This plate closes the underside of a torque wrench's ratchet head and is the lower bearing of its gear. The datum is the gear's axis, with x toward the handle.

- The head has a step 5 mm deep for it: 25 mm radius round the gear's axis, 18.5 mm radius round a point at x = 29.5, joined by tangents. The plate must lie flush.
- The gear's hub, 33.9 mm in diameter, passes right through and turns in it.
- A 33.5 × 2 rubber ring must keep grease in around the hub.
- Two M4 screws come from the head's far side at x = 23, 15.3 to either side.
- Gear and pawl rest on its inner face.
- Side load from the hub: 20 kN at full torque, to be passed to the head without leaning on the screws.
- 3,000 a year.

The 20 kN decides this part. If the plate were loose in its step, the screws would take the thrust and the gear would tilt. So the rim is milled to fit the step with 0.03 mm a side, in the same set-up as the bore, and passes the load straight to the head.

The bore is 34 mm, 0.1 mm over the hub. A counterbore 37.2 mm wide and 2.6 mm deep in the inner face takes the ring. That leaves a bearing land 2.4 mm long, so the pressure is 20,000 / (33.9 × 2.4), about 250 MPa. Hence hardened 42CrMo4 with a ground bore.

The plate has one thickness, 5 mm, so it can be cut from sheet. The two M4 threads use all of it, and about 3 mm of metal stays between them and the rim.

The part in CadQuery (millimetres):

```python
"""Cover."""

from math import acos, cos, degrees, radians, sin
import cadquery as cq

COVER_SCREWS = [(23, 15.3), (23, -15.3)]
PAWL_X = 29.5
COVER_R, COVER_TAIL_R, COVER_T, HUB_BORE, SEAL_BORE, SEAL_DEPTH = 25, 18.5, 5, 34, 37.2, 2.6
SLIP = 0.03


def radial(r, angle, x=0):
    return (x + r * cos(radians(angle)), r * sin(radians(angle)))


def cover_outline(play=0):
    front, tail = COVER_R - play, COVER_TAIL_R - play
    touch = degrees(acos((front - tail) / PAWL_X))
    return (
        cq.Workplane("XY")
        .moveTo(*radial(front, touch))
        .threePointArc((-front, 0), radial(front, -touch))
        .lineTo(*radial(tail, -touch, PAWL_X))
        .threePointArc((PAWL_X + tail, 0), radial(tail, touch, PAWL_X))
        .close()
    )


cover = (
    cover_outline(SLIP)
    .extrude(COVER_T)
    .cut(cq.Workplane("XY").circle(HUB_BORE / 2).extrude(COVER_T))
    .cut(cq.Workplane("XY", origin=(0, 0, COVER_T)).circle(SEAL_BORE / 2).extrude(-SEAL_DEPTH))
    .cut(cq.Workplane("XY").pushPoints(COVER_SCREWS).circle(2).extrude(COVER_T))  # M4
)

result = cover
```
